- Body of an optical encoder riding on a motor shaft. It must hold a mask 0.08 from a turning glass disc.
- Datum: a plane 1 mm behind the motor's bracket; Z to the rear, angles about the shaft.
- Bracket: a 35 hole, which the body mustn't touch.
- Bearings: outer rings 24 by 5 at Z -2.5 and Z 4.5, to be bonded, with a wave washer between them.
- Disc: 54 across, Z 13 to 13.5. The hub under it is 17.5 across at Z 9.5 to 11.5, and 26 across from there to the disc.
- At 180°: an emitter 7.9 across, to be glued in, base at Z 5, radius 21.5, with two legs leading outward; a mask 14 wide that ends at radius 34.5, underside at Z 13.58, glued last.
- Circuit board: underside at Z 20, three M3 screws at radius 34, at 30°, 150° and 270°.
- Flat spring at Z 6: two M3 screws at radius 44, at 135° and 315°.
- A set screw at Z 16.2 is turned from outside at 225°.
- 6,000 a year.

The mask's height above the bearings decides whether the encoder reads, so one piece carries both. It is an A380 die casting: a cup of radius 35 with walls of about 3 mm round a central sleeve.

- The sleeve is bored 24.02, for a bonded slip fit, up to a lip at Z 9.5. Outside it is 30 across and dips 3 below the datum, 2.5 clear of the bracket's hole.
- Beside the disc a block holds the mask in a milled pocket with its floor at Z 13.48. That leaves 0.10 for glue, which takes up the tolerances while the mask lies on a film as thick as the gap.
- The pocket is 14.1 wide, so the mask can be turned a little before the glue sets.
- Seats for emitter, mask, board and spring are cut in one set-up, so their heights agree.
- A slot leads the emitter's legs out, and a window 10 wide with its sill at Z 12 admits the set screw's key.
- The feet of the posts, ears and blocks have a radius of 0.5, and so have the corners of slot and window. Sharp inside corners would wear the die and weaken the casting. The program leaves a corner sharp where the modeller can't round it, so a note on the drawing asks for 0.5 in every inside corner that stays as cast.
- The ears are 14 wide, so that the one at 135° runs into the post beside it. At 10 wide it would leave a gap of 0.2 to 0.4 at the wall, too narrow for the radius and for the steel of the die.

The model, in build123d:

```python
"""Encoder housing."""

from math import cos, radians, sin, tan
from build123d import *

CORE_DRAFT = 2
STOCK = 0.5
LEAD_IN = 0.5
CAST_R = 0.5  # in the inside corners that stay as cast
BOSS_CIRCLE_R = 44
MOUNT_ANGLES = (45, 225)
MOUNT_H = 7
GLUE = 0.05
ENCODER_CLEAR = 1
HOUSING_R, HOUSING_WALL, HOUSING_BASE, HOUSING_H, WINDOW_W, WINDOW_SILL = 35, 3, 3, 19, 10, 12
ENCODER_BEARING = (15, 24, 5)
ENCODER_SEAT_PLAY = 0.02
SLEEVE_D, SLEEVE_FRONT, SLEEVE_TOP, LIP_AT, LIP_BORE = 30, -3, 11, 9.5, 21.8
SOCKET_ANGLE = 90  # the way in which the circuit board's socket faces
POST_ANGLES, POST_CIRCLE_R, POST_D, POST_TAP_DEPTH, BOARD_AT = (30, 150, 270), 34, 7.5, 9, 20
EAR_ANGLES, EAR_D, EAR_H = (135, 315), 8, MOUNT_H - ENCODER_CLEAR
TOWER_ANGLE, TRACK_R, TOWER_W, WIRE_SLOT = SOCKET_ANGLE + 90, 21.5, 14, 5
EMITTER_D = 8  # the emitter's hole, with 0.05 all round for glue
EMITTER_AT = 5
DISC_T = 0.5
DISC_AT = 13
OPTICAL_GAP = 0.08  # lines of 27 um in light of 880 nm keep 95 per cent of their contrast
MASK_TO = 34.5
MASK_W = 14
MASK_BED = 0.1
MASK_AT = DISC_AT + DISC_T + OPTICAL_GAP
PERCH_FROM, PERCH_TO, PERCH_W, PERCH_CORNER = 28.5, 38, 20, 2.2  # the block beside the disc in which the mask lies
KEY_ANGLE = 225


def turned(point, angle):
    """A point of the XY plane, turned about Z."""
    c, s = cos(radians(angle)), sin(radians(angle))
    return point[0] * c - point[1] * s, point[0] * s + point[1] * c


def polar(r, angle):
    return turned((r, 0), angle)


def lean(height, angle=CORE_DRAFT):
    return height * tan(radians(angle))


def outline(points):
    """A sketch from corners (u, v), or (u, v, radius) where they are rounded."""
    with BuildSketch() as sketch:
        Polygon(*[p[:2] for p in points], align=None)
        for u, v, *radius in points:
            if radius:
                fillet(sketch.vertices().sort_by_distance((u, v, 0))[0], radius[0])
    return sketch.sketch


def section(points):
    """Half a section for a revolve about Z, from corners (r, z)."""
    return Plane.XZ * outline(points)


def pin(d, z0, z1, draft=CORE_DRAFT):
    """A drafted round, d across at z0 and narrowing toward z1."""
    r = d / 2
    with BuildPart() as part:
        revolve(section([(0, z0), (r, z0), (r - lean(abs(z1 - z0), draft), z1), (0, z1)]), Axis.Z)
    return part.part


def inside_corners(part):
    """The sharp hollow edges of a casting, which its die must have rounded."""
    faces_at, hollow = {}, []
    for face in part.faces():
        for edge in face.edges():
            faces_at.setdefault(edge, []).append(face)
    for edge, faces in faces_at.items():
        first, second = faces[0].normal_at(edge @ 0.5), faces[-1].normal_at(edge @ 0.5)
        if first.get_angle(second) > 30 and part.is_inside(edge @ 0.5 + (first - second).normalized() * 0.05):
            hollow.append(edge)
    return hollow


def roundable(part, edges, kept=()):
    """Those of the edges that the modeller can round together with the kept ones; where all fail, each half is tried.
    The drawing's note covers the rest."""
    try:
        if part.fillet(CAST_R, [*kept, *edges]).volume > part.volume:  # a radius in a hollow edge adds metal
            return [*kept, *edges]
    except Exception:  # the modeller has several ways to refuse
        pass
    half = len(edges) // 2
    return roundable(part, edges[half:], roundable(part, edges[:half], kept)) if half else [*kept]


EAR_POINTS, SPRING_MOUNT_POINTS = [[polar(BOSS_CIRCLE_R, a) for a in angles] for angles in (EAR_ANGLES, MOUNT_ANGLES)]
POST_POINTS = [polar(POST_CIRCLE_R, a) for a in POST_ANGLES]
TOWER_POINT = polar(TRACK_R, TOWER_ANGLE)
HOUSING_CONTOUR = [(SLEEVE_D / 2 - 2 * LEAD_IN, SLEEVE_FRONT - LEAD_IN), (SLEEVE_D / 2, SLEEVE_FRONT + LEAD_IN), (SLEEVE_D / 2, 0), (BOSS_CIRCLE_R + EAR_D, 0)]
ENCODER_SEAT = ENCODER_BEARING[1] + ENCODER_SEAT_PLAY
SLEEVE_CONTOUR = [(ENCODER_SEAT / 2 + 2 * LEAD_IN, SLEEVE_FRONT - LEAD_IN), (ENCODER_SEAT / 2, SLEEVE_FRONT + LEAD_IN), (ENCODER_SEAT / 2, LIP_AT), (LIP_BORE / 2, LIP_AT), (LIP_BORE / 2, SLEEVE_TOP + LEAD_IN)]


def radial(start, end, width, angle, corner):
    """A rounded rectangle that reaches from one radius to another."""
    return Rot(0, 0, angle) * outline([(start, -width / 2, corner), (end, -width / 2, corner), (end, width / 2, corner), (start, width / 2, corner)])


MASK_FLOOR = MASK_AT - MASK_BED
MASK_POCKET = (PERCH_FROM - 2 * PERCH_CORNER, MASK_TO + GLUE, MASK_W + 2 * GLUE)  # from, to, width


def housing_casting():
    """The encoder housing as it leaves the die, which parts under its base."""
    sleeve_r, seat_r, lip_r, floor = SLEEVE_D / 2 + STOCK, ENCODER_SEAT / 2 - STOCK, LIP_BORE / 2 - STOCK, LIP_AT - STOCK
    with BuildPart() as part:
        revolve(section([
            (lip_r - 0.1, floor), (seat_r - 0.3, floor, 0.5), (seat_r + 0.2, SLEEVE_FRONT), (sleeve_r - 0.1, SLEEVE_FRONT), (sleeve_r, -STOCK), (HOUSING_R + 0.4, -STOCK), (HOUSING_R, HOUSING_H),
            (HOUSING_R - HOUSING_WALL + 0.4, HOUSING_H), (HOUSING_R - HOUSING_WALL - 0.2, HOUSING_BASE, 1), (SLEEVE_D / 2 + 0.3, HOUSING_BASE, 1), (SLEEVE_D / 2, SLEEVE_TOP), (lip_r + 0.1, SLEEVE_TOP)]), Axis.Z)
        extrude(Pos(0, 0, HOUSING_H + 1) * radial(HOUSING_R - 6, HOUSING_R + 3, WINDOW_W, KEY_ANGLE, 1), amount=WINDOW_SILL - HOUSING_H - 1, taper=CORE_DRAFT, mode=Mode.SUBTRACT)  # for the set screw's key
        for angle in EAR_ANGLES:
            extrude(Pos(0, 0, -STOCK) * radial(HOUSING_R - HOUSING_WALL - 1, BOSS_CIRCLE_R + EAR_D / 2 + 1, EAR_D + 6, angle, 3), amount=HOUSING_BASE + STOCK, taper=3)  # wide enough to leave no gap beside the post
        with Locations(*EAR_POINTS):
            add(pin(EAR_D, HOUSING_BASE - 1, EAR_H + STOCK))
        with Locations(*POST_POINTS):
            add(pin(POST_D + 1, -STOCK, BOARD_AT + STOCK, 1.5))
        extrude(Pos(0, 0, HOUSING_BASE - 1) * radial(ENCODER_SEAT / 2 + 0.5, PERCH_FROM + 2, TOWER_W, TOWER_ANGLE, 1), amount=SLEEVE_TOP - HOUSING_BASE + 1, taper=CORE_DRAFT)
        extrude(Pos(0, 0, -STOCK) * radial(PERCH_FROM - STOCK, PERCH_TO + STOCK, PERCH_W + 2 * STOCK, TOWER_ANGLE, 1.5), amount=HOUSING_H + STOCK, taper=1.5)
        extrude(Pos(0, 0, HOUSING_H + 1) * radial(TRACK_R - 2.5, PERCH_TO + 4, WIRE_SLOT + 0.5, TOWER_ANGLE, 2), amount=HOUSING_BASE - HOUSING_H - 1, taper=CORE_DRAFT, mode=Mode.SUBTRACT)  # for the emitter's leads
        fillet(roundable(part.part, inside_corners(part.part)), CAST_R)  # the corners of the two recesses that follow are milled away
        start, end, width = MASK_POCKET
        extrude(Pos(0, 0, HOUSING_H) * radial(start, end - 0.3, width - 0.6, TOWER_ANGLE, PERCH_CORNER), amount=MASK_FLOOR + STOCK - HOUSING_H, taper=3, mode=Mode.SUBTRACT)
        with Locations(TOWER_POINT):
            add(pin(EMITTER_D - STOCK, SLEEVE_TOP, EMITTER_AT + STOCK), mode=Mode.SUBTRACT)
    return part.part


with BuildPart() as part:
    add(housing_casting())
    revolve(section(HOUSING_CONTOUR + [(HOUSING_CONTOUR[-1][0], HOUSING_CONTOUR[0][1])]), Axis.Z, mode=Mode.SUBTRACT)
    revolve(section(SLEEVE_CONTOUR + [(0, SLEEVE_CONTOUR[-1][1]), (0, SLEEVE_CONTOUR[0][1])]), Axis.Z, mode=Mode.SUBTRACT)
    split(bisect_by=Plane.XY.offset(BOARD_AT), keep=Keep.BOTTOM)
    extrude(Pos(0, 0, MASK_FLOOR) * radial(*MASK_POCKET, TOWER_ANGLE, PERCH_CORNER), amount=HOUSING_H, mode=Mode.SUBTRACT)
    with Locations((*TOWER_POINT, SLEEVE_TOP)):
        Hole(EMITTER_D / 2, SLEEVE_TOP - EMITTER_AT)
    with Locations(*[(*p, BOARD_AT) for p in POST_POINTS]):
        Hole(3 / 2, POST_TAP_DEPTH)  # M3
    with Locations(*[(*p, EAR_H + STOCK) for p in EAR_POINTS]):
        CounterBoreHole(3 / 2, EAR_D / 2, STOCK)  # faced, M3

result = part.part
```
